Copper cable lugs are pressed between two rocking jaws, and this one carries the nests for the smallest barrels (7.1 to 9 mm) and the largest (13 and 13.3 mm). Take the origin on the closing line beside its 9 mm pivot pin, with y toward that pin and x toward the tail: the pin is at (0, 15), a 6 mm drive pin at (43, 25.2), and the shut opposing jaw presents indenters ending at (−38.5, 2.6) and (−15.7, 1.5), a nest floor at (−27.3, −9), a stop land at y = 0 ahead of x = −45.7 and a timing tooth 6 mm wide reaching (0, 2.8). Beside the tooth the opposing jaw stands back to about y = −1, and behind it its heel slopes away at 18° from (4.5, −2.2), to meet this jaw's heel and stop the opening. The remaining gaps must be 3.5, 6.1 and, at the nest, 5.1 mm; 30 kN acts at x = −16 and 11 kN at the tail, the jaw fits between straps 8.6 mm apart, opens 18°, and is needed 20,000 times a year.

Bending at the pivot decides this jaw. The tail force gives 11 kN × 43 mm = 470 N m, and the bite side is in tension, just where the timing slot has to be cut.

I let the edges beside the slot stand about 0.5 mm beyond the closing line. That adds to the tooth's engagement while the slot's floor stays at y = 3, and 7.5 mm of steel remains up to the pin hole. The nominal stress there is about 400 MPa. The floor's corners have a 2.1 mm radius, but the notch still multiplies that stress, so this spot should be cycled on first samples.

Nest floors at y = 6.1 and 7.6 and an indenter reaching y = −3.9 give the three gaps. The large nest's floor keeps the full 8.5 mm thickness. Sunk panels thin the small nest and the indenter to 4.5 mm, which shortens the indent and lowers its force.

The jaw is a 42CrMo4 drop forging with 6° of draft, milled, reamed, hardened and ground.

The model, in CadQuery:

```python
"""Lower jaw."""

from math import cos, radians, tan
import cadquery as cq

JAW_EYE = (0, 15)  # jaw pin, in the jaw
TAIL_EYE = (43, 25.2)  # tail pin, in the shut jaw
HEEL = 18  # slope of the heels, which meet and stop the opening
JAW_BORE, PIN_BORE = 9, 6
PLAY = 0.1
JAW_T, NOSE_DEPTH, TAIL_DEPTH = 8.5, 2, 1.4  # thickness, and how deep the panels are sunk
FACE_STOCK, FORGE_DRAFT, FORGE_R, PANEL_DRAFT, PANEL_R = 1, 6, 2.5, 20, 2
CORNER_R = 2.1  # least inside radius of the milled bite
STUB, STUB_L = 3, 2.8  # half width and reach of the upper jaw's tooth, which runs in a slot of the lower and keeps the stations in line
SLOT, SLOT_L = STUB + PLAY, STUB_L + 2 * PLAY
RISE = 1.5  # under the straps the jaws part about so far beyond the closing line, toward -Y, which keeps the slot away from this jaw's pin
JAW_BACK = [(-48.3, 15, 10), (-21, 35, 16), (50.2, 33.4, 7), (50.2, 23.5, 6), (45.5, 16.4, 6), (15, 6.2, 4)]
LOWER_FORGED = [(9, -3.5, 4), (-9.5, -3.5, 4), (-16, 11, 3.5), (-22, -5.9, 4), (-48.3, -5.9, 4)]
TAIL_PANEL = [(5, 30.9, 4), (35, 30.7, 1), (33.3, 23.9, 12), (37, 17.4, 1), (13, 9.7, 1.5), (5, 24, 4)]
LOWER_PANEL = [(-44.6, -9, 3), (-44.6, 12.7, 6), (-29.7, 24.4, 4), (-20.7, -9, 3)]
heel = lambda x, rise, radius: (x, rise + x * tan(radians(HEEL)) - JAW_EYE[1] * (1 / cos(radians(HEEL)) - 1), radius)
LOWER_BITE = [
    (-56, 0, 0), (-45.2, 0, 0.5),  # nose land
    (-43.2, 6.1, 5), (-34, 6.1, 5),  # first nest
    (-32.6, 1, 0.6), (-30.4, 0.7, CORNER_R), (-29.5, -3.9, 1.8), (-25.1, -3.9, 1.8),  # step, second indenter
    (-22.3, 7.6, 7), (-9.3, 7.6, 7), (-7.6, 0, 0.5),  # third nest
    (-SLOT, 0.5 - RISE, 1.5), (-SLOT, SLOT_L, CORNER_R), (SLOT, SLOT_L, CORNER_R), (SLOT + 0.2, 1 - RISE, 1.4), heel(5.5, -RISE, 3), heel(20, -RISE, 0)]


def outline(corners):
    """A face from corners (x, y, radius)."""
    clockwise = sum(a[0] * b[1] - a[1] * b[0] for a, b in zip(corners, corners[1:] + corners[:1])) < 0
    points = [c[:2] for c in (corners[::-1] if clockwise else corners)]
    sketch = cq.Sketch().polygon(points + points[:1])
    for x, y, radius in corners:
        if radius:
            sketch = sketch.vertices(cq.selectors.NearestToPointSelector((x, y, 0))).fillet(radius).reset()
    return sketch


def jaw_forging():
    """The jaw as it leaves the dies: parted in the middle, with sunk panels and stock on faces and bite."""
    forging = (
        cq.Workplane("XY")
        .placeSketch(outline(JAW_BACK + LOWER_FORGED))
        .extrude(JAW_T / 2 + FACE_STOCK, taper=FORGE_DRAFT)
        .faces(">Z").edges().fillet(FORGE_R)
    )
    tail_panel = (
        cq.Workplane("XY", origin=(0, 0, JAW_T / 2 - TAIL_DEPTH))
        .placeSketch(outline(TAIL_PANEL))
        .extrude(JAW_T / 2, taper=-PANEL_DRAFT)
    )
    nose_panel = (
        cq.Workplane("XY", origin=(0, 0, JAW_T / 2 - NOSE_DEPTH))
        .placeSketch(outline(LOWER_PANEL))
        .extrude(JAW_T / 2, taper=-PANEL_DRAFT)
        .faces("<Z").edges().fillet(PANEL_R)
    )
    return forging.cut(tail_panel).cut(nose_panel).mirror("XY", union=True)


def jaw_side():
    """All that lies on the jaw's side of its milled bite."""
    bite = LOWER_BITE
    return outline(bite + [(60, bite[-1][1], 0), (60, 40, 0), (bite[0][0], 40, 0)])


bottom = cq.Workplane("XY", origin=(0, 0, -JAW_T / 2))

result = (
    jaw_forging()
    .intersect(bottom.placeSketch(jaw_side()).extrude(JAW_T))
    .cut(bottom.moveTo(*JAW_EYE).circle(JAW_BORE / 2).extrude(JAW_T))
    .cut(bottom.moveTo(*TAIL_EYE).circle(PIN_BORE / 2).extrude(JAW_T))
)
```
